- Hinge pin at the top of a motion platform's leg. Datum: the outer face of the fork's first ear.
- The fork has two ears, each 16 mm thick with a 20 H7 bore, 70 mm over both. The pin must slide in by hand.
- Between them a swinging head runs on the pin in two needle bearings without inner rings, centred about 27 and 43 mm from the datum.
- Grease must reach the gap between the bearings from an M6 nipple at the datum end.
- An M6 set screw comes through the first ear, 8 mm from the datum, to stop rotation.
- At the far end a 28 mm cap with an M6 screw must seat on the pin, not on the ear.
- Load: 12.3 kN across the pin, swinging up to 48°.
- Dust and splashes. 240 a year.

The needles run directly on the pin, so it needs a hard, ground surface: 16MnCr5, turned, case-hardened where they run, and ground to 19.995 mm. That size still slides through the H7 bores.

A 30 mm head, 6 mm thick, stops it at the first ear, with a relief behind it for the grinding wheel. The shank is 70.1 mm long and stands out 0.1 mm, so the cap clamps on the pin and the ears stay free.

A 5 mm hole runs down from the nipple's thread to a 2.5 mm cross hole at 35 mm, midway between the bearings. A flat 1 mm deep and 8 mm wide takes the set screw.

Each half of the load acts about 19 mm from the middle of its ear: 6.15 kN x 19.3 mm = 119 N m. At the cross hole, the weakest section, that is about 180 MPa.

The part in OpenSCAD (millimetres):

```openscad
// Fork pin.

$fn = 96;
eps = 0.01;

THREAD = 6;
PITCH = 1;  // ISO 261, coarse
CORE = THREAD - PITCH;
RELIEF_R = 1;
DRILL_POINT = 140;
PIN_D = 20;
PIN_UNDER = 0.005;  // a pin is ground h5, as its needles ask, and slides through its two H7 ears by hand
PIN_FIT = PIN_D - PIN_UNDER;
LOCK_FLAT = PIN_D / 2 - 1;
LOCK_FLAT_W = 8;
NIPPLE_TAP = 8;
GREASE_HOLE = 2.5;  // grease goes down a pin's axis and out between its two bearings
PIN_HEAD_T = 6;
PIN_OVER = 0.1;  // a pin stands out of its fork, so that the cap seats on the pin
END_THREAD = 14;

ROD_FORK_IN = 19;
ROD_FORK_OUT = 35;
ROD_FORK_LOCK = (ROD_FORK_IN + ROD_FORK_OUT) / 2;
FORK_PIN_FLAT = ROD_FORK_LOCK - ROD_FORK_OUT;

head = 30;
edge = 1;
relief_d = PIN_D - 1;
relief_w = 3;
outlet = -ROD_FORK_OUT;
tip = -2 * ROD_FORK_OUT - PIN_OVER;

// The pin and its head, with a round-cornered relief under the head.
module turned() {
    r = PIN_FIT / 2;
    relief_x = relief_d / 2 + RELIEF_R;
    end = acos((relief_x - r) / RELIEF_R);  // where the relief's corner arcs meet the pin's skin
    steps = 24;
    rotate_extrude()
        polygon([
            [0, tip],
            [r - edge, tip],
            [r, tip + edge],
            for (k = [0 : steps])
                let (a = end * (1 - k / steps))
                [relief_x - RELIEF_R * cos(a), -relief_w + RELIEF_R - RELIEF_R * sin(a)],
            for (k = [0 : steps])
                let (a = end * k / steps)
                [relief_x - RELIEF_R * cos(a), -RELIEF_R + RELIEF_R * sin(a)],
            [r, 0],
            [head / 2 - edge, 0],
            [head / 2, edge],
            [head / 2, PIN_HEAD_T - edge],
            [head / 2 - edge, PIN_HEAD_T],
            [0, PIN_HEAD_T]
        ]);
}

// A hole down from z = 0, with a flat bottom.
module bore(d, depth) {
    translate([0, 0, -depth])
        cylinder(d = d, h = depth + eps);
}

// A blind hole down from z = 0, with the drill's point below its full depth.
module drill(d, depth) {
    rotate_extrude()
        polygon([
            [0, eps],
            [0, -depth - d / 2 / tan(DRILL_POINT / 2)],
            [d / 2, -depth],
            [d / 2, eps]
        ]);
}

// The nipple's thread, its core drill run on down the axis, and a cross hole at z = outlet.
module grease_way() {
    translate([0, 0, PIN_HEAD_T]) {
        bore(THREAD, NIPPLE_TAP);
        drill(CORE, PIN_HEAD_T - outlet + 2);
    }
    translate([PIN_FIT / 2, 0, outlet])
        rotate([0, 90, 0])
            bore(GREASE_HOLE, PIN_D / 2);
}

module end_thread() {
    translate([0, 0, tip])
        mirror([0, 0, 1]) {
            bore(THREAD, END_THREAD);
            drill(CORE, END_THREAD + 3 * PITCH);
        }
}

difference() {
    turned();
    end_thread();
    grease_way();
    translate([LOCK_FLAT, -PIN_D, FORK_PIN_FLAT - LOCK_FLAT_W / 2])
        cube([PIN_D - LOCK_FLAT, 2 * PIN_D, LOCK_FLAT_W]);
}
```
